Design the front guard of a 39 kg engine-driven washer cart. It keeps walls and posts off the engine's starter, and people lift the front end over steps by it: 150 N upward at its top.

Coordinates: x from the centre plane, y rearward from the deck's front edge, z from the floor. The cart's side walls have inner faces at x = ±209.5 and two M8 bolts each, at y 25 and 90, z 213. The bolts run in sleeves 14.8 mm across and 38 mm long. The deck's underside is at z 236, and a front lip fills the space between x = ±162.

The starter reaches forward to y = -48, and a hand must get at it. The engine's top is at z 616. A hook for the spray wand passes through the left upright along x, in another such sleeve, at y -164, z 435.

20,000 a year, used and stored damp.

Three things fix the path: the bolts, the hook's point and room for a hand at the starter. The legs run forward under the deck to y -125. They then rise with a 10 degree forward lean, which carries the left upright through the hook's point, to a top bar at z 572. The uprights stay more than 55 mm ahead of the starter.

The tube is S235, 38 x 1.5 mm. At 38 mm it is as wide as the sleeves are long, so they end flush with it, and it passes 4 mm below the deck.

Lifting bends the legs most at the front bolts: 150 N x 213 mm / 2 = 16 N·m each, about 11 MPa at the drilled section. Knocks are harsher. Pushed back at the top bar, 359 mm above the bolts, the legs yield at 2 x 235 MPa x 1470 mm³ / 359 mm = 1.9 kN, when the bar has given about 5.5 mm and taken up 5 J. The cart brings 20 J at 1 m/s, so a run into a wall at walking pace can leave the guard bent by up to 10 mm. The starter stays clear.

The bends have a 64 mm radius and are made over a mandrel. The five 15 mm sleeve holes lie in straights and are drilled in a jig. The sleeves are welded in before powder coating.

CAD program (CadQuery, mm):

```python
"""Bumper."""

from math import cos, radians, sin, tan
import cadquery as cq

SHEET = 2
DECK_W = 423
INSIDE_X = DECK_W / 2 - SHEET
SLEEVE_HOLE = 15
TUBE_WALL, TUBE_R = 1.5, 64
HANDLE_Y = 611
BUMPER_D, BUMPER_Z, BUMPER_Y, BUMPER_TOP, BUMPER_LEAN, BUMPER_END = 38, 213, -125, 572, 10, 115
BUMPER_X = INSIDE_X - BUMPER_D / 2
BUMPER_BOLTS = [(y, BUMPER_Z) for y in (25, 90)]
BUMPER_SIDE = [(BUMPER_END, BUMPER_Z), (BUMPER_Y, BUMPER_Z), (BUMPER_Y - (BUMPER_TOP - BUMPER_Z) * tan(radians(BUMPER_LEAN)), BUMPER_TOP)]
BUMPER_PATH = [(-BUMPER_X, *p) for p in BUMPER_SIDE] + [(BUMPER_X, *p) for p in BUMPER_SIDE[::-1]]
ROD_D = 8
GUN_HOOK_Z = 638
GUN_X, GUN_TILT, SADDLE = -232, 15.6, 20
WAND_D = 14
WAND_DROP = SADDLE + ROD_D / 2 - (WAND_D + ROD_D) / 2
WAND_DIR = cq.Vector(0, cos(radians(GUN_TILT)), sin(radians(GUN_TILT)))
WAND_POINT = cq.Vector(GUN_X, HANDLE_Y, GUN_HOOK_Z) + cq.Vector(0, -sin(radians(GUN_TILT)), cos(radians(GUN_TILT))) * WAND_DROP
LEG_NORMAL = cq.Vector(0, cos(radians(BUMPER_LEAN)), sin(radians(BUMPER_LEAN)))
WAND_HOOK = WAND_POINT + WAND_DIR * ((cq.Vector(0, BUMPER_Y, BUMPER_Z) - WAND_POINT).dot(LEG_NORMAL) / WAND_DIR.dot(LEG_NORMAL))  # under the wand, in the bumper's leg


def bent(corners, radius, d, wall):
    """A tube along +y to -y at its start, bent at every corner."""
    path = cq.Wire.makePolygon([cq.Vector(*p) for p in corners]).fillet(radius)
    return cq.Workplane("XZ", origin=corners[0]).circle(d / 2).circle(d / 2 - wall).sweep(path)


blank = bent(BUMPER_PATH, TUBE_R, BUMPER_D, TUBE_WALL)

# the bolts' sleeves go through both legs, the hook's through the left one
sleeves = cq.Workplane("YZ").pushPoints(BUMPER_BOLTS).circle(SLEEVE_HOLE / 2).extrude(INSIDE_X + 1, both=True)
hook = cq.Workplane("YZ").center(WAND_HOOK.y, WAND_HOOK.z).circle(SLEEVE_HOLE / 2).extrude(-(INSIDE_X + 1))

result = blank.cut(sleeves).cut(hook)
```
